Design the hand knob that parks a camera slider's carriage by pressing a rubber pad on the rail below. The carriage plate is 8 mm thick and has an upright M12 x 1 thread right through it; the top of the rail's round crown lies 2 mm under the plate. The pad is bought: polyurethane, 90 Shore A, 8 mm across and 8 mm long. Released, it must clear the rail by 0.5 mm. Fully applied, it is squeezed by 1.5 mm and presses with 180 N, which holds the 17 N that the carriage pulls on a slope. All the tightening must go into the pad. It is used outdoors with bare fingers, and 150 are needed a year.

The knob is a short M12 x 1 screw with a head, turned from 6061 bar. Gap and squeeze add up to 2 mm, which is two turns.

A socket in its end, 9.4 mm across and 4.5 mm deep, holds the pad and leaves 3.5 mm of it standing out. The pad is glued in the middle of the socket, by its end only. A close socket of 8.1 mm would keep the pad from bulging, and only the 3.5 mm outside could give. With about 20 MPa for 90 Shore A, 1.5 mm of squeeze would then take 50 mm² x 20 MPa x 1.5 / 3.5 = 430 N or more, not 180 N, and fingers can't turn the knob that far. Squeezed to 6.5 mm, the pad swells to 8 x √(8 / 6.5) = 8.9 mm on average and to about 9.3 mm at its waist, which the socket just clears. So its whole 8 mm gives, at 50 x 20 x 1.5 / 8 = about 190 N. The wall left between socket and thread root is 0.7 mm; the three turns of thread above the socket could carry the load alone.

The shank is 9.5 mm long. With the pad fully squeezed, its end is flush with the plate's underside, and the head still stands 1.5 mm above the plate. So the head never seats, and the pad takes all the force. A 2 mm relief, 10.5 mm across, ends the thread under the head. The head is 20 mm across and 5 mm thick, for finger and thumb. Its rim has a straight knurl of 63 grooves, 1 mm apart and 0.4 mm deep. A smooth rim is not enough: at 190 N, thread and pad together take about 0.5 N m, while a pinch of 50 N with a friction of 0.3 turns only 0.3 N m. The knurl's ribs press into the skin and hold like a friction of about 0.6, so the same pinch turns 2 x 50 N x 0.6 x 10 mm = 0.6 N m.

The part in CadQuery (millimetres):

```python
"""Brake knob: z runs up from the open end of its shank. CARRIAGE_Z and BRAKE_Z are heights over the axis of the rail's crown."""

import cadquery as cq

CROWN_D = 30
CARRIAGE = (190, 160, 8)
CARRIAGE_Z = 17
BRAKE_D = 12
BRAKE_GAP = 0.5
BRAKE_SQUEEZE = 1.5
BRAKE_PAD, BRAKE_SOCKET = (8, 8), (9.4, 4.5)  # the pad's diameter and length, the socket's diameter and depth: the pad has room to bulge
BRAKE_Z = CROWN_D / 2 + BRAKE_GAP + BRAKE_PAD[1] - BRAKE_SOCKET[1]
BRAKE_L = CARRIAGE_Z + CARRIAGE[2] + BRAKE_GAP + BRAKE_SQUEEZE + 1.5 - BRAKE_Z  # the head stays clear of the plate, so the pad takes all the torque
BRAKE_RELIEF = (10.5, BRAKE_L - 2, BRAKE_L)
BRAKE_PROFILE = [
    (BRAKE_SOCKET[0] / 2, 0),
    (BRAKE_D / 2 - 0.7, 0),
    (BRAKE_D / 2, 0.7),
    (BRAKE_D / 2, BRAKE_RELIEF[1]),
    (BRAKE_RELIEF[0] / 2, BRAKE_RELIEF[1]),
    (BRAKE_RELIEF[0] / 2, BRAKE_RELIEF[2]),
    (10 - 0.5, BRAKE_L),
    (10, BRAKE_L + 0.5),
    (10, BRAKE_L + 5 - 0.8),
    (10 - 0.8, BRAKE_L + 5),
    (0, BRAKE_L + 5),
    (0, BRAKE_SOCKET[1]),
    (BRAKE_SOCKET[0] / 2, BRAKE_SOCKET[1]),
]
BRAKE_KNURL = (63, 0.8)  # the number of grooves in the head's rim, 1 mm apart, and their diameter

knob = cq.Workplane("XZ").polyline(BRAKE_PROFILE).close().revolve(360, (0, 0, 0), (0, 1, 0))

knurl = (
    cq.Workplane("XY", origin=(0, 0, BRAKE_L))
    .polarArray(10, 0, 360, BRAKE_KNURL[0])
    .circle(BRAKE_KNURL[1] / 2)
    .extrude(5)
)

result = knob.cut(knurl)
```
